Three 575 V poles of a fused switch, at x = -72, 0 and 72 mm, need one insulating base (2,000 a year) that stands up to warm fuses and switching shocks. Along y each pole has brass straps 14 mm wide: 38 x 6 mm at y = -108 and 116, and 50 x 5 mm at y = 31, held by M5 screws from below at y = -108, 31 and 104, whose heads must stay inside the base; contact screws from above end up to 3 mm under its top at y = -120, -96, 13, 49, 116 and 128. Fuse clips bring 7.7 mm keys, 1.5 mm deep, at y = -83 and 0, each lug hangs a heel over the edge at y = -127.5, and arc chutes take M5 screws at y = 75. The base lies on a 2 mm sheet of vulcanised fibre, which parts the live screw heads from the steel floor beneath, and is fixed to that floor by M5 screws at x = ±37, y = -54 and 80. Two more M5 screws, which hold the insulator of the plug-in stabs under the floor, come up through it at x = ±65, y = 132, and their tips reach 0.5 mm into the base's underside. Wires rise behind the base from y = 142.

I saw the plate from phenolic laminate and mill it, since 2,000 a year hardly pays for a mould this large. It measures 174 x 265 mm and runs from y = -127, where the edge keeps the lugs from turning, to y = 138, clear of the wires.

Thickness follows from what is stacked in it. Straps sit 2 mm deep in close seats, 14.2 mm wide, so one screw can't let them turn. Under them 3 mm of laminate takes the clamping, and 7 mm of counterbore buries the M5 head and its washer: 12 mm in all.

A cutter leaves round corners, so the seats run on 4 mm past the straps' ends, or out through the plate's edge. Slots 8 mm wide hold the clips' keys, and blind holes clear the screw tips, 5 mm deep in the top and 1.5 mm deep in the underside. The chute screws get M5 threads 11.2 mm deep, cut in the laminate itself. The four floor screws sit in counterbores 5.5 mm deep.

The part in FreeCAD (millimetres):

```python
"""Base plate."""

import FreeCAD as App
import Part
from FreeCAD import Vector

STAB_SCREWS = [(-65, 132), (65, 132)]
POLES = (-72, 0, 72)
BASE_W = 174
BASE_L = 265
BASE_T = 12
BASE_Y = 5.5
BASE_SCREW_X, BASE_SINK = 37, 5.5
BASE_SCREWS = [(s * BASE_SCREW_X, y) for y in (-54, 80) for s in (-1, 1)]
STRAP_PITCH = 12
STRAP_W = 14
STRAP_SINK = 2
STRAP_GRIP = 3
TIP_ROOM = 5
SEAT_W = STRAP_W + 0.2
KEY_W = 8
KEY_AT = 13
LOAD_Y, CLIP_Y, PIVOT_Y, JAW_Y = -96, 13, 37, 104
LUG_Y = LOAD_Y - 2 * STRAP_PITCH
TERMINAL_Y = JAW_Y + 2 * STRAP_PITCH
POST_Y = PIVOT_Y + STRAP_PITCH
STRAP_SEATS = [(LUG_Y - 11, LOAD_Y + 7), (CLIP_Y - 7, POST_Y + 7), (JAW_Y - 7, TERMINAL_Y + 11)]
KEY_SLOTS = [(LOAD_Y, LOAD_Y + KEY_AT + 2), (CLIP_Y - KEY_AT - 2, CLIP_Y)]
FIXING_YS, FIXING_DEPTH = (LOAD_Y - STRAP_PITCH, (CLIP_Y + POST_Y) / 2, JAW_Y), STRAP_SINK + STRAP_GRIP  # screws from below
FIXINGS = [(x, y) for y in FIXING_YS for x in POLES]
TIP_YS = (LUG_Y, LOAD_Y, CLIP_Y, POST_Y, JAW_Y + STRAP_PITCH, TERMINAL_Y)  # room for screw tips
CHUTE_SCREW_Y = 75
CHUTE_THREAD = 11.2


def drill(x, y, radius, bottom, top):
    return Part.makeCylinder(radius, top - bottom, Vector(x, y, bottom))


base = Part.makeBox(BASE_W, BASE_L, BASE_T, Vector(-BASE_W / 2, BASE_Y - BASE_L / 2, -BASE_T))

# seats keep the straps from turning, and slots the clips
seats = []
for start, end in STRAP_SEATS:
    for x in POLES:
        seat = Part.makeBox(SEAT_W, end - start + KEY_W, STRAP_SINK,
                            Vector(x - SEAT_W / 2, start - KEY_W / 2, -STRAP_SINK))
        corners = [e for e in seat.Edges if e.BoundBox.ZLength > STRAP_SINK / 2]
        seats.append(seat.makeFillet(KEY_W / 2, corners))
base = base.cut(seats).removeSplitter()

slots = []
for start, end in KEY_SLOTS:
    for x in POLES:
        slots.append(Part.makeBox(KEY_W, end - start, STRAP_SINK,
                                  Vector(x - KEY_W / 2, start, -STRAP_SINK)))
        slots += [drill(x, y, KEY_W / 2, -STRAP_SINK, 0) for y in (start, end)]
base = base.cut(slots).removeSplitter()

holes = [drill(x, y, 5.8 / 2, -BASE_T, -BASE_T + 1.5) for x, y in STAB_SCREWS]
for x, y in BASE_SCREWS:
    holes.append(drill(x, y, 5.8 / 2, -BASE_T, 0))
    holes.append(drill(x, y, 11 / 2, -BASE_SINK, 0))
holes += [drill(x, y, 5.8 / 2, -TIP_ROOM, 0) for x in POLES for y in TIP_YS]
for x in POLES:
    holes.append(drill(x, CHUTE_SCREW_Y, 4.2 / 2, -BASE_T, 0))
    holes.append(drill(x, CHUTE_SCREW_Y, 5 / 2, -CHUTE_THREAD, 0))
for x, y in FIXINGS:
    holes.append(drill(x, y, 5.8 / 2, -BASE_T, 0))
    holes.append(drill(x, y, 11 / 2, -BASE_T, -FIXING_DEPTH))
base = base.cut(holes).removeSplitter()

result = base
Part.show(result)
```
